- Carries each dose, up to 1 ml in about a second, from a dispenser's outlet to its downward nozzle.
- Datum: the tube's inner end, on the outlet's horizontal axis. A coupling is moulded round the first 18 mm.
- The nozzle's vertical axis is 95.5 mm out. The tube ends there, 23 mm below the outlet's axis, with its last 15 mm moulded into the nozzle.
- A housing covers the run. Near the nozzle its roof is about 9.5 mm above the outlet's axis, and its lower edge rises to 3.3 mm above it. The tube should be mostly covered there.
- The nozzle is raised 4 mm each time the spout is fitted or removed, while the coupling stays still.
- Pressure reaches 1.9 MPa with the nozzle capped.
- Concentrated acids, alkalis and solvents; 121 °C autoclave.
- 20,000 a year.

The tube has to hold little liquid, resist the reagents and flex by 4 mm. I use extruded ETFE, Ø3 with a Ø1.2 bore, bent warm.

About 120 mm of this bore holds 1.13·120 = 136 µl. At 1 ml a second water needs only some 0.02 bar to pass it. The 0.9 mm wall sees about 2.6 MPa of hoop stress at 1.9 MPa.

It runs level for 25 mm, which gives the coupling a straight 18 mm. Then it climbs at 6° to 6 mm above the outlet's axis. A level tube would lie wholly below the housing's edge near the nozzle. A 96° bend turns it down into a straight 17 mm, of which the nozzle takes 15.

Both bends have a radius of 12 mm, four times the diameter, which keeps the bore from flattening. Raising the nozzle bends the 77 mm between coupling and nozzle; the strain is about 6·4·1.5/77² = 0.6 %.

CAD program (CadQuery, mm):

```python
"""Discharge tube."""

import cadquery as cq
from math import cos, radians, sin

OUTLET_Y, OUTLET_Z = -8, 49
VALVE_L = 33
PROBE_BORE = 1.2
TIP_Y = -131.5
COUPLING_Y = OUTLET_Y - VALVE_L
NOZZLE_Z = 15.5
NOZZLE_L = 25.5
NOZZLE_TOP = NOZZLE_Z + NOZZLE_L
TUBE_D, TUBE_BORE, TUBE_RISE, TUBE_R, TUBE_CREST = 3, PROBE_BORE, 6, 12, 55
TUBE_IN_PLUG, TUBE_IN_NOZZLE = 5, 15
TUBE_START = COUPLING_Y + TUBE_IN_PLUG
TUBE_DROP = TUBE_CREST - TUBE_R - (NOZZLE_TOP - TUBE_IN_NOZZLE)
TUBE_SLOPE = (TUBE_CREST - OUTLET_Z - 2 * TUBE_R * (1 - cos(radians(TUBE_RISE)))) / sin(radians(TUBE_RISE))
TUBE_LEVEL = TUBE_START - TIP_Y - TUBE_R * (1 + 2 * sin(radians(TUBE_RISE))) - TUBE_SLOPE * cos(radians(TUBE_RISE))

rise_cos, rise_sin = cos(radians(TUBE_RISE)), sin(radians(TUBE_RISE))

run = (
    cq.Workplane("YZ")
    .moveTo(0, 0)
    .line(-TUBE_LEVEL, 0)
    .tangentArcPoint((-TUBE_R * rise_sin, TUBE_R * (1 - rise_cos)))
    .line(-TUBE_SLOPE * rise_cos, TUBE_SLOPE * rise_sin)
    .tangentArcPoint((-TUBE_R * (1 + rise_sin), -TUBE_R * rise_cos))
    .line(0, -TUBE_DROP)
    .wire()
)

tube = cq.Workplane("XZ").circle(TUBE_D / 2).circle(TUBE_BORE / 2).sweep(run)

result = tube
```
